Twelve stator coils have to be wired into three phases behind the winding, and this part carries and insulates the conductors. 20,000 a year.

Heights are from the top of the coil formers. Every 30° a former offers a socket, 2 mm wide and 6 deep, at radius 56.5. Each coil has two 1 mm pins that reach +4 mm: its start at (55, −6.5) and its finish at (39.5, 8.6), with the tooth along x. Nine copper strips join a finish to the start three teeth on; a tenth joins the last three finishes. Strips are 0.8 mm thick and 1.6 wide, with 3 mm eyes. They are soldered to the pins from above and potted.

The frame's bore is 120 mm. At one place the leads' rubber grommet, 11 mm across and centred at +4 mm, reaches in through the frame to radius 58.8. The rear bearing's hub, 55 mm across, lies within. Three 1.5 mm leads will be tied down on top. Supply is 400 V, 6 A at peak.

A flat ring does it, because the ten conductors can lie in one layer: each link runs outward from an inner pin to an outer one, so it never crosses the next, 30° on. That keeps the ring to 2.6 mm. Glass-filled PBT V0 takes the soldering and insulates.

The ring spans radius 37.5 to 58.5, which covers both circles of pins and leaves 1.5 mm to the frame and 0.3 mm to the grommet. Grooves 1.2 mm deep take the 0.8 mm strips and leave 0.4 mm above them for potting. They are 0.1 mm wider than the strips on each side.

All 24 pins must enter at once. Their holes are 1.5 mm and open below into 2.7 mm funnels. Twelve pegs, 1.8 mm thick and 3 long, with chamfered tips, drop into the sockets with 0.2 mm of play and set the ring's angle. Everything draws straight along the axis, so the mould needs no slides.

CAD program (build123d, mm):

```python
"""Connection ring."""

import math
from build123d import *

LEAD_IN = 0.5
TEETH = 12
PEG_AT = 56.5
PEG_D = 2
PEG_LENGTH = 3
PEG_PLAY = 0.2
COIL_START, COIL_FINISH = (55, -6.5), (39.5, 8.6)  # the two pins of a coil whose tooth lies along x
RING_IN, RING_OUT, RING_T, RING_GROOVE = 37.5, 58.5, 2.6, 1.2
RING_HOLE, RING_FUNNEL, FUNNEL_DEPTH = 1.5, 2.7, 0.6
BAR_W = 1.6
BAR_EYE = 3
UP = (Align.CENTER, Align.CENTER, Align.MIN)
DOWN = (Align.CENTER, Align.CENTER, Align.MAX)


def turned(point, angle):
    c, s = math.cos(math.radians(angle)), math.sin(math.radians(angle))
    return (point[0] * c - point[1] * s, point[0] * s + point[1] * c)


def around(point, count, start=0):
    return [turned(point, start + k * 360 / count) for k in range(count)]


def level(z):
    return Plane.XY.offset(z)


TOOTH_STEP = 360 / TEETH
LINK_EYES = [COIL_FINISH, turned(COIL_START, 3 * TOOTH_STEP)]  # from one coil to the next of its phase
STAR_EYES = [turned(COIL_FINISH, k * TOOTH_STEP) for k in (-3, -2, -1)]
LINK_ANGLES = [k * TOOTH_STEP for k in range(TEETH - 3)]
TERMINAL_PINS = [*around(COIL_START, TEETH), *around(COIL_FINISH, TEETH)]


def bar_outline(eyes, room=0):
    """A conductor that curves round the axis from its first eye to its last."""
    first, last = Vector(eyes[0]), Vector(eyes[-1])
    middle = (first.normalized() + last.normalized()).normalized() * (first.length + last.length) / 2
    with BuildSketch() as outline:
        with BuildLine(mode=Mode.PRIVATE) as way:
            ThreePointArc(first, middle, last)
        SlotArc(way.edge(), BAR_W + 2 * room)
        with Locations(*eyes):
            Circle(BAR_EYE / 2 + room)
    return outline.sketch


with BuildPart() as ring:
    Cylinder(RING_OUT, RING_T, align=UP)
    Hole(RING_IN)
    with BuildSketch(level(RING_T)):
        with Locations(*[Rot(0, 0, angle) for angle in LINK_ANGLES]):
            add(bar_outline(LINK_EYES, 0.1))
        add(bar_outline(STAR_EYES, 0.1))
    extrude(amount=-RING_GROOVE, mode=Mode.SUBTRACT)
    with Locations(*TERMINAL_PINS):
        Hole(RING_HOLE / 2)
        Cone(RING_FUNNEL / 2, RING_HOLE / 2, FUNNEL_DEPTH, align=UP, mode=Mode.SUBTRACT)
    with PolarLocations(PEG_AT, TEETH):
        Cylinder((PEG_D - PEG_PLAY) / 2, PEG_LENGTH, align=DOWN)
    chamfer(ring.edges().group_by(Axis.Z)[0], LEAD_IN)

result = ring.part
```
